After each punch the right arm of a toy boxer has to be drawn back, and its lever kept against the part that pushes it. There is room for a spring round a 5.3 mm barrel on the shoulder's axis, 2.1 mm long between a flange and the lever. A fixed 1.2 mm post stands straight above the axis at 5.6 mm from it; a 1.2 mm peg on the lever, 4.1 mm from the axis, stands 13° forward of straight up at rest and travels rearward over the top by up to 93° as the arm rises. The motor has little to spare, so the torque should be at least 0.4 N mm at rest and no more than 1.3 N mm at full swing; 200,000 a year.

A low, flat torque over 93° calls for thin wire and several turns. I use 0.25 mm spring steel, about five turns at 6 mm mean diameter. The rate is 206,000 × 0.25⁴ / (64 × 6 × 5) = 0.42 N mm per radian. Set 60° tight at rest, it gives 0.44 N mm, and 1.1 N mm at full swing. The bending stress is then about 730 MPa, low for such wire.

At a pitch of 0.3 mm the coil takes under 1.8 mm of the 2.1 available. Its inside diameter of 5.75 mm, drawn 67° into the punch, leaves 0.45 mm over the barrel. The spring must not be wound to the drawn shape: it would be slack at rest. Nor may the free coil have 6 mm mean diameter, for the 153° to full swing would take about 0.5 mm off it, and it would grip the barrel. Free, it needs 4.6 turns at 6.45 mm mean diameter; the rate stays the same, and 0.35 mm is left over the barrel at full swing. The punch winds it tighter. For the right arm that means a left-hand coil.

Both legs are straight and 4.8 mm long, so there are no hooks to form. That length reaches past the post at 5.6 mm, so both legs can rest on the post until the lever goes in. Bush and spring can then be handled as one unit.

The part in CadQuery (millimetres):

```python
"""Arm spring right, drawn as fitted, 67° into the punch: 127° tighter than its free shape.

z runs outward along the shoulder's axis; the flange's face is at z = -7.3, the lever's at z = -9.4. Straight up is -x.
The spring is worked out for the left arm, with the rear at +y, and mirrored at the end, which puts the rear at -y.
The part that pushes the lever is a cam with a ball, which bears on the lever's paddle.
"""

import math
import cadquery as cq

TWIST = 21
CAM_R = 8.8
CAM_AHEAD = 18
CAM_BALL_Z = 62.2
SHOULDER = (20.1, 0, 63.3)
CANT = 20
SPRING_PEG_R = 4.1
SPRING_PEG_AT = 45
SPRING_PEG_D = 1.2
SPRING_POST_R = 5.6
COIL_R = 3.0
COIL_WIRE = 0.25
COIL_PITCH = 0.3
COIL_TURNS = 5
COIL_LEG = 4.8
COIL_START = -7.55


def sin(a):
    return math.sin(math.radians(a))


def cos(a):
    return math.cos(math.radians(a))


def polar(r, a, about=(0, 0)):
    return about[0] + r * cos(a), about[1] + r * sin(a)


AT_SHOULDER = cq.Location(SHOULDER, (0, 1, 0), 90 - CANT)  # z outward along the axis, x down the arm


def point(place, *at):
    return (place * cq.Location(at)).toTuple()[0]


def cam_ball(twist):
    """Where the trunk has the cam's ball, when it turns that shoulder forward."""
    return (*polar(CAM_R, twist - CAM_AHEAD), CAM_BALL_Z)


def paddle_angle(twist):
    """Round the shoulder's axis, from straight up to the rear: the paddle follows the ball."""
    down, rear, _ = point(AT_SHOULDER.inverse, *cam_ball(twist))
    return math.degrees(math.atan2(rear, -down))


def arm_swing(twist):
    return paddle_angle(twist) - PADDLE_REST


PADDLE_REST = paddle_angle(-TWIST)
PUNCH = arm_swing(TWIST)


def leg_lag(radius):
    """How far round the axis a peg at this radius stands from the place where the leg that it bears leaves the coil."""
    return math.degrees(math.acos((COIL_R + (COIL_WIRE + SPRING_PEG_D) / 2) / radius))


def coil_winding(swing):
    """Degrees of coil, from the leg on the bush's post round to the leg on the lever's peg. Until the lever is in, this leg too rests on the post."""
    return 360 * COIL_TURNS + PADDLE_REST + swing + SPRING_PEG_AT - leg_lag(SPRING_PEG_R) - leg_lag(SPRING_POST_R)


def arm_spring_path(swing):
    place = (
        cq.Location((0, 0, COIL_START))
        * cq.Location((0, 0, 0), (1, 0, 0), 180)
        * cq.Location((0, 0, 0), (0, 0, 1), leg_lag(SPRING_POST_R) - 180)
    )
    helix = cq.Wire.makeHelix(COIL_PITCH, COIL_PITCH * coil_winding(swing) / 360, COIL_R)
    coil = helix.Edges()[0].moved(place)
    start, end = coil.positionAt(0), coil.positionAt(1)
    return [
        cq.Edge.makeLine(start - coil.tangentAt(0) * COIL_LEG, start),
        coil,
        cq.Edge.makeLine(end, end + coil.tangentAt(1) * COIL_LEG),
    ]


def arm_spring(swing):
    path = cq.Wire.assembleEdges(arm_spring_path(swing))
    return (
        cq.Workplane(cq.Plane(origin=path.positionAt(0), normal=path.tangentAt(0)))
        .circle(COIL_WIRE / 2)
        .sweep(path, transition="transformed")
    )


result = arm_spring(PUNCH).mirror("XZ")
```
